Keep the copper wire of a 48 V motor off the sharp edges at each end of its steel core.

- Core face, from its centre: bore radius 32.5; solid ring out to radius 35.9; 27 even teeth, 5.2 wide, from there to radius 51.8, where they widen into tips.
- The wire, 1.31 mm over its enamel, is wound tightly round each tooth in the slots beside it. Every 0.1 mm taken from a slot costs copper room.
- At one end a flange 68 mm across sits inside the piece.
- Copper temperature: up to about 117 °C.
- It must be in place before the wire is wound.
- 6,000 a year, two to a motor.

Punched teeth would cut the enamel where the wire turns over them. A flat sheet that follows the core's face prevents that, and one shape serves both ends.

It is phenolic laminate, 1 mm thick. The material bears about 120 °C, so the margin at the hottest point is small. Each tooth is 5.5 mm wide, 0.15 more than the steel on either side. That holds the wire off the edge and takes little from the slot. The teeth stop at radius 51.8, before the tips.

The bore is 68.2 mm, which clears the flange and leaves a ring 2.1 mm wide to join the 27 fingers. Laser cutting suits such a thin outline and needs no die; the bore is cut first, while the sheet still holds the piece.

The model, in CadQuery:

```python
"""End insulator."""

import cadquery as cq

SLOTS = 27
TOOTH_W = 5.2
TOOTH_ROOT = 35.9
TOOTH_NECK = 51.8
INSULATOR_T, INSULATOR_BORE, INSULATOR_LAP = 1, 68.2, 0.15  # holds the wire off the teeth's edges
INSULATOR_ROOT = TOOTH_ROOT + 2 * INSULATOR_LAP

teeth = (
    cq.Workplane("XY")
    .polarArray((TOOTH_ROOT + TOOTH_NECK) / 2, 0, 360, SLOTS)
    .rect(TOOTH_NECK - TOOTH_ROOT, TOOTH_W + 2 * INSULATOR_LAP)
    .extrude(INSULATOR_T)
)

insulator = (
    cq.Workplane("XY")
    .circle(INSULATOR_ROOT)
    .circle(INSULATOR_BORE / 2)
    .extrude(INSULATOR_T)
    .union(teeth)
)

result = insulator
```
